We need a side cheek to hold a small pilot's camera in the nose of a quadcopter. One stands on each side of the camera, and 4,000 are needed a year.

Take the datum midway between two horizontal decks, x to the tail and y up. The decks' inner faces are 26.0 mm apart, set by pillars; each deck is 2 mm thick and can spring slightly. Both have a slot 9.1 mm long and 2.2 mm wide, centred on x = 0, with its corners relieved.

The camera is held by two M2 side screws. It pivots on the one at (-5, 0); the other lies 8 mm behind it. Tilt must adjust by at least 20 degrees either way. The decks end at x = -18.5. The cheek must not rattle under motor vibration, and no fastener may be needed between it and the decks.

With slots in both decks, a flat piece with a tab at each end needs no screws. I rout it from 2 mm carbon-epoxy sheet, which passes the 2.2 mm slots and is stiff for its weight.

The tabs are 9 mm long and end flush with the decks' outer faces. The shoulders are 26.1 mm apart, 0.1 mm more than the decks' gap, so the decks spring against them and pinch the cheek. That height matters most, and one set-up cuts both shoulders. Round reliefs of 2.4 mm beside each tab let the shoulders seat; a cutter's corner radius would hold them off.

The pivot is a 2.2 mm hole. A curved slot of 8 mm radius gives the second screw 35 degrees each way, where 20 are asked. The body runs from x = -11 to 15, with its rear corners cut off by 5 mm.

The model, in CadQuery:

```python
"""Camera cheek. Lies flat: x toward the tail, y upright, the origin between the two tabs."""

import math

import cadquery as cq

BODY_GAP = 26
SHEET = 2
M2_CLEAR = 2.2
WINDOW_R = 1.2
CHEEK_FRONT = 11
CHEEK_BACK, CHEEK_CHAMFER = 15, 5
TAB_L, TAB_R, TAB_RELIEF = 9, 0.5, 2.4
CHEEK_PINCH = 0.1  # the shoulders are so much taller than the standoffs, and the plates spring against them
PIVOT_AHEAD, TILT_R, TILT_ARC = 5, 8, 70  # pivot hole and the slot that sets the camera's tilt


def polar(radius, angle):
    a = math.radians(angle)
    return radius * math.cos(a), radius * math.sin(a)


high = (BODY_GAP + CHEEK_PINCH) / 2
tab_x, tab_y = TAB_L / 2, BODY_GAP / 2 + SHEET
relief_x, relief_y = tab_x + TAB_RELIEF / 2, high - TAB_RELIEF / 2

# upper half with its tab, mirrored to the lower
cheek = (
    cq.Workplane("XY")
    .moveTo(-CHEEK_FRONT, 0)
    .lineTo(-CHEEK_FRONT, high)
    .lineTo(-tab_x - TAB_RELIEF, high)
    .threePointArc((-relief_x, relief_y), (-tab_x, high))  # reliefs let the shoulders seat on the plates
    .lineTo(-tab_x, tab_y)
    .lineTo(tab_x, tab_y)
    .lineTo(tab_x, high)
    .threePointArc((relief_x, relief_y), (tab_x + TAB_RELIEF, high))
    .lineTo(CHEEK_BACK - CHEEK_CHAMFER, high)
    .lineTo(CHEEK_BACK, high - CHEEK_CHAMFER)
    .lineTo(CHEEK_BACK, 0)
    .close()
    .extrude(SHEET)
)
cheek = cheek.mirror("XZ", union=True)
cheek = cheek.edges("|Z").filter(lambda e: abs(e.Center().x) > TAB_L).fillet(WINDOW_R)
cheek = cheek.edges("|Z and (>Y or <Y)").fillet(TAB_R)

pivot = cq.Workplane("XY", origin=(-PIVOT_AHEAD, 0, 0)).circle(M2_CLEAR / 2).extrude(SHEET)

inner, outer = TILT_R - M2_CLEAR / 2, TILT_R + M2_CLEAR / 2
tilt_slot = (
    cq.Workplane("XY", origin=(-PIVOT_AHEAD, 0, 0))
    .moveTo(*polar(inner, -TILT_ARC / 2))
    .threePointArc((inner, 0), polar(inner, TILT_ARC / 2))
    .tangentArcPoint(polar(outer, TILT_ARC / 2), relative=False)
    .threePointArc((outer, 0), polar(outer, -TILT_ARC / 2))
    .tangentArcPoint(polar(inner, -TILT_ARC / 2), relative=False)
    .close()
    .extrude(SHEET)
)

result = cheek.cut(pivot).cut(tilt_slot)
```
